A soft thigh pad, 130 mm wide, lies against the flat inner face of a powered leg's housing, and this part straps it there. The housing is 64 mm wide and stands 46 mm out from the pad's back, with 15 mm radii on its two outer corners. A locking plunger sticks out of one side, its axis 16 mm from the pad's back. Its body is 12 mm thick with a hexagon 13.9 mm across corners, and it is screwed in after the part is on. A raised end piece begins 22 mm below that axis. The pad's back holds by hook and loop, and only the pad's own weight and the rub of clothing pull on it. Each leg has one, so 240 are needed a year.

The band only has to keep a light pad from dropping, so soft 2 mm webbing does it and follows the housing's corners. A steel-rule die cuts the blank, 187 × 34 mm, with its hole in one stroke.

It runs over the housing and down both sides, and ends in two 20 mm feet that turn outward onto the pad's back. The feet reach 56 mm from the middle, inside the pad's 65 mm. The 14 mm hole lets the plunger's hexagon through and leaves 10 mm of webbing on each side. At 34 mm wide, the band ends 5 mm short of the raised end piece.

CAD program (CadQuery, mm):

```python
"""Pierced band."""

import cadquery as cq

SLIDE_PLAY = 0.2
TAIL_W = 64
TAIL_TOP = 43
TAIL_EDGE = 15
PLATE_IN = -3
PLATE_OUT = 5
BAR_T = 16
BAR_MID = PLATE_OUT + (BAR_T + SLIDE_PLAY) / 2
WEBBING_T = 2
BAND_W = 34
FOOT = 20
SIDE = TAIL_TOP - TAIL_EDGE - PLATE_IN - 2 * WEBBING_T
TOP = TAIL_W - 2 * TAIL_EDGE
FOOT_R = 2 * WEBBING_T  # outside of the foot bends
TOP_R = TAIL_EDGE + WEBBING_T  # outside of the top bends

band = (
    cq.Workplane("XZ")
    # underside, from foot to foot
    .hLine(FOOT)
    .tangentArcPoint((FOOT_R, FOOT_R))
    .vLine(SIDE)
    .tangentArcPoint((TAIL_EDGE, TAIL_EDGE))
    .hLine(TOP)
    .tangentArcPoint((TAIL_EDGE, -TAIL_EDGE))
    .vLine(-SIDE)
    .tangentArcPoint((FOOT_R, -FOOT_R))
    .hLine(FOOT)
    # and back over the top
    .vLine(WEBBING_T)
    .hLine(-FOOT)
    .tangentArcPoint((-WEBBING_T, WEBBING_T))
    .vLine(SIDE)
    .tangentArcPoint((-TOP_R, TOP_R))
    .hLine(-TOP)
    .tangentArcPoint((-TOP_R, -TOP_R))
    .vLine(-SIDE)
    .tangentArcPoint((-WEBBING_T, -WEBBING_T))
    .hLine(-FOOT)
    .close()
    .extrude(BAND_W / 2, both=True)
)

# bar hole, through the first side only
bar_hole = (
    cq.Workplane("YZ", origin=(FOOT, 0, BAR_MID - PLATE_IN))
    .circle(14 / 2)
    .extrude(4 * WEBBING_T)
)

result = band.cut(bar_hole)
```
